The opening spring of a circuit breaker pulls on its shaft lever through a flat drawbar, which hangs on this pin. The lever is 12 mm thick and has a 12 mm hole; measured from the lever's outer face, the 4 mm drawbar with its 14 mm eye must run between 9.9 and 13.9 mm, and from 14.1 mm outward the end of a second drawbar comes as near as 12.8 mm to the pin's axis, with the housing's wall at 36 mm. The pull rises from 310 to 670 N as the lever swings 35°, 10,000 times; the drawbar must come off again when the spring is changed, and 1,500 pins are needed a year.

The pin stands out from one side of the lever, so it needs a firm root and a removable outer end.

Its 12.04 mm shank is pressed through the full 12 mm of the lever. An 18 mm collar, 9.7 mm long, seats on the lever's face and spaces the drawbar out. The bar turns on a 13.94 mm journal between the collar and a clip, with 0.2 mm free on each side. The clip is 23 mm across, so it passes the second drawbar's end with 1.3 mm to spare; a screwed-on washer much larger would foul it. Even with the breaker open, the spring pulls on the bar with 310 N, so before the clip comes off, the shaft must be blocked and a 4 mm keeper pin put through both drawbars to hold the spring. The spring is 38 mm across and stands only 3 mm from the wall, so the bar can't slide the 7.7 mm off the pin: with the clip and the lever's set screw out, the lever is slid inward on its shaft until the pin leaves the eye.

The pull acts 11.9 mm from the lever's face, where the thinner shank begins: 670 × 11.9 / 171 mm³ = 47 MPa. In the eye it presses with 670 / (13.94 × 4) = 12 MPa. C45 takes both unhardened.

I turn journal and groove first, then the shank from the other end, and blacken the pin.

The model, in build123d:

```python
"""Hook pin. Pressed into its lever; from the lever's face. The lower drawbar hangs on it."""

import math
from build123d import *

LEVER_T = 12
PLAY = 0.2
RUNNING_FIT = 0.06
PRESS_FIT = 0.04
DRIVE_PIN_D = 12
OPENING_X = -262
SPRING_LEVER_X = -242
DRAWBAR_T = 4
DRAWBAR_EYE = 14
POST_D = 18
E_CLIP = {4: (9, 0.7), 5: (11, 0.7), 6: (12, 0.7), 8: (16, 1), 12: (23, 1.3)}


def outline(points):
    """A face through corners (u, v), or (u, v, radius) where the corner is round."""
    if sum(a[0] * b[1] - b[0] * a[1] for a, b in zip(points, points[1:] + points[:1])) < 0:
        points = points[::-1]
    corners = []
    for before, here, after in zip(points[-1:] + points[:-1], points, points[1:] + points[:1]):
        p = Vector(here[:2])
        if len(here) == 2:
            corners.append([p])
            continue
        u, v = (Vector(before[:2]) - p).normalized(), (Vector(after[:2]) - p).normalized()
        half, r = math.acos(u.dot(v)) / 2, here[2]
        corners.append([p + u * (r / math.tan(half)), p + (u + v).normalized() * (r / math.sin(half) - r), p + v * (r / math.tan(half))])
    edges = []
    for corner, following in zip(corners, corners[1:] + corners[:1]):
        if len(corner) == 3:
            edges.append(Edge.make_three_point_arc(*corner))
        if (following[0] - corner[-1]).length > 1e-6:
            edges.append(Edge.make_line(corner[-1], following[0]))
    return Face(Wire(edges))


def patch(u0, u1, v0, v1, radius=0):
    return outline([(u, v, radius) if radius else (u, v) for u, v in ((u0, v0), (u1, v0), (u1, v1), (u0, v1))])


def half_section(points):
    """The (radius, z) profile of a round piece."""
    return Plane.XZ * outline(points)


def rod_section(d, z0, z1, edge=0.5):
    return half_section([(0, z0), (d / 2 - edge, z0), (d / 2, z0 + edge), (d / 2, z1 - edge), (d / 2 - edge, z1), (0, z1)])


def clip_grooves(size, *heights):
    """DIN 6799 grooves round the z axis of the open part."""
    outside, t = E_CLIP[size]
    for z in heights:
        revolve(Plane.XZ * patch(size / 2, outside / 2, z, z + t + 0.05), Axis.Z, mode=Mode.SUBTRACT)


clip = SPRING_LEVER_X - LEVER_T / 2 - OPENING_X + PLAY / 2
with BuildPart() as pin:
    revolve(rod_section(DRIVE_PIN_D + PRESS_FIT, -LEVER_T, 1), Axis.Z)
    revolve(rod_section(POST_D, 0, clip - DRAWBAR_T - 2 * PLAY), Axis.Z)
    revolve(rod_section(DRAWBAR_EYE - RUNNING_FIT, 1, clip + 3.5), Axis.Z)
    clip_grooves(12, clip)

result = pin.part
```
